Please design the motor pinion for a robot's base joint. All heights are measured down from the motor's mounting face.

The motor shaft is 22 mm thick, with a shoulder at 6 mm, its end at 55 mm, a 6 mm key and an M8 thread in the end. An end washer, 30 mm across and 4 mm thick, draws the pinion up. The mating gear has 88 teeth of module 2, 20° pressure angle; its teeth lie from 60 to 78 mm, and its axis is 112 mm away. A 35 x 62 x 14 mm ball bearing supports the pinion from 38 to 52 mm. The pinion goes in together with the motor, from above, through a 56 mm throat under that bearing.

Peak torque is 29 N m and top speed 4,500 rpm. The teeth run in grease. We build 60 a year.

The centre distance leaves 112 − 88 = 24 mm of pitch radius, so the pinion has 24 teeth. Its tips measure 52 mm and pass the throat with 2 mm all round.

At 4,500 rpm the teeth run at 11 m/s and must be accurate. I use 42CrMo4 bar, already tempered. Bore and journal are ground in one setting, and the teeth are finish-hobbed from that bore and then nitrided. Nothing is quenched after cutting, so the flanks need no grinding. The load is light: 29 / 0.024 = 1.2 kN, or about 100 MPa at the root.

The teeth are 22 mm wide and overlap the gear by 2 mm at each end. A 32 mm recess inside them hides washer and screw, and leaves 5.5 mm of metal under the tooth roots. A 41 mm collar stops the bearing on its 35 mm journal. Above it the hub is 34 mm, so the bearing slides on freely.

The part in FreeCAD (millimetres):

```python
"""Axis 1 pinion. z runs up toward the motor from the lower end of the teeth, 80 mm below the motor's mounting face.
The levels 322, 244 and 270 (motor face, gear teeth, bearing) are heights above the underside of the robot's foot."""

import math
import FreeCAD as App
import Part
from FreeCAD import Vector

KEY = {10: (3, 1.2, 1.4), 14: (5, 2, 2.3), 19: (6, 2.5, 2.8), 22: (6, 2.5, 2.8)}  # DIN 6885 by shaft: width, height over the shaft, depth in the hub


def polar(radius, angle):
    return Vector(radius * math.cos(math.radians(angle)), radius * math.sin(math.radians(angle)), 0)


LARGE_SERVO_PILOT = (110, 5)  # diameter, length
LARGE_SERVO_SHAFT = (22, 55)
PINION_BEARING = (35, 62, 14)
MODULE, TEETH, WIDTH = 2, 24, 22
PRESSURE_ANGLE, BACKLASH = 20, 0.05


def shaft_shoulder(pilot):
    """How far from the motor's flange a pinion's hub bears."""
    return pilot[1] + 1


PINION_RECESS = (32, 13)
AXIS1_MOTOR_Z = 322
AXIS1_WHEEL_Z = 244
AXIS1_PINION_Z = AXIS1_WHEEL_Z - 2
PINION_BEARING_Z = 270
AXIS1_PINION_L = AXIS1_MOTOR_Z - AXIS1_PINION_Z - shaft_shoulder(LARGE_SERVO_PILOT)
AXIS1_PINION_RECESS = AXIS1_MOTOR_Z - AXIS1_PINION_Z - (LARGE_SERVO_SHAFT[1] + 1)
AXIS1_JOURNAL = (PINION_BEARING_Z - AXIS1_PINION_Z, PINION_BEARING_Z - AXIS1_PINION_Z + PINION_BEARING[2])


def turned(profile):
    """Corner points (radius, place along the axis) revolved."""
    points = [Vector(r, 0, z) for r, z in profile]
    face = Part.Face(Part.makePolygon(points + points[:1]))
    return face.revolve(Vector(0, 0, 0), Vector(0, 0, 1), 360)


def tooth_flank(module, teeth, backlash):
    """Radius and half angle of an involute tooth at its root, base circle, middle and tip."""
    pitch_r, angle = module * teeth / 2, math.radians(PRESSURE_ANGLE)
    base, root, tip = pitch_r * math.cos(angle), pitch_r - 1.25 * module, pitch_r + module
    involute = lambda a: math.tan(a) - a
    half = lambda r: math.degrees((math.pi * module / 2 - backlash) / (2 * pitch_r) + involute(angle) - involute(math.acos(min(base / r, 1))))
    start = max(base, root + 0.1 * module)
    return [(r, half(r)) for r in (root, start, 0.6 * start + 0.4 * tip, tip)]


def toothed(module, teeth, backlash=BACKLASH):
    flank, edges = tooth_flank(module, teeth, backlash), []
    root, root_half = flank[0]
    tip = flank[3][0]
    for k in range(teeth):
        middle = 360 * k / teeth
        rise = [polar(r, middle - half) for r, half in flank]
        fall = [polar(r, middle + half) for r, half in flank]
        following = polar(root, 360 * (k + 1) / teeth - root_half)
        edges += [
            Part.LineSegment(rise[0], rise[1]).toShape(),
            Part.Arc(rise[1], rise[2], rise[3]).toShape(),
            Part.Arc(rise[3], polar(tip, middle), fall[3]).toShape(),
            Part.Arc(fall[3], fall[2], fall[1]).toShape(),
            Part.LineSegment(fall[1], fall[0]).toShape(),
            Part.LineSegment(fall[0], following).toShape(),
        ]
    return Part.Face(Part.Wire(edges))


edge = 0.3
shaft = LARGE_SERVO_SHAFT[0]
journal = PINION_BEARING[0]
shoulder_r, journal_r, end_r = (journal + 6) / 2, journal / 2, (journal - 1) / 2
recess_r, bore_r = PINION_RECESS[0] / 2, shaft / 2

teeth = toothed(MODULE, TEETH).extrude(Vector(0, 0, WIDTH))

hubs = turned([
    (0, WIDTH),
    (shoulder_r, WIDTH),
    (shoulder_r, AXIS1_JOURNAL[0] - edge),
    (shoulder_r - edge, AXIS1_JOURNAL[0]),
    (journal_r, AXIS1_JOURNAL[0]),
    (journal_r, AXIS1_JOURNAL[1]),
    (end_r, AXIS1_JOURNAL[1]),
    (end_r, AXIS1_PINION_L - edge),
    (end_r - edge, AXIS1_PINION_L),
    (0, AXIS1_PINION_L),
])

bores = turned([
    (0, 0),
    (recess_r + edge, 0),
    (recess_r, edge),
    (recess_r, AXIS1_PINION_RECESS),
    (bore_r + edge, AXIS1_PINION_RECESS),
    (bore_r, AXIS1_PINION_RECESS + edge),
    (bore_r, AXIS1_PINION_L - edge),
    (bore_r + edge, AXIS1_PINION_L),
    (0, AXIS1_PINION_L),
])

width, _, depth = KEY[shaft]
keyway = Part.makeBox(bore_r + depth, width, AXIS1_PINION_L - AXIS1_PINION_RECESS, Vector(0, -width / 2, AXIS1_PINION_RECESS))

pinion = teeth.fuse(hubs).removeSplitter()
pinion = pinion.cut(bores).cut(keyway).removeSplitter()

result = pinion
Part.show(result)
```
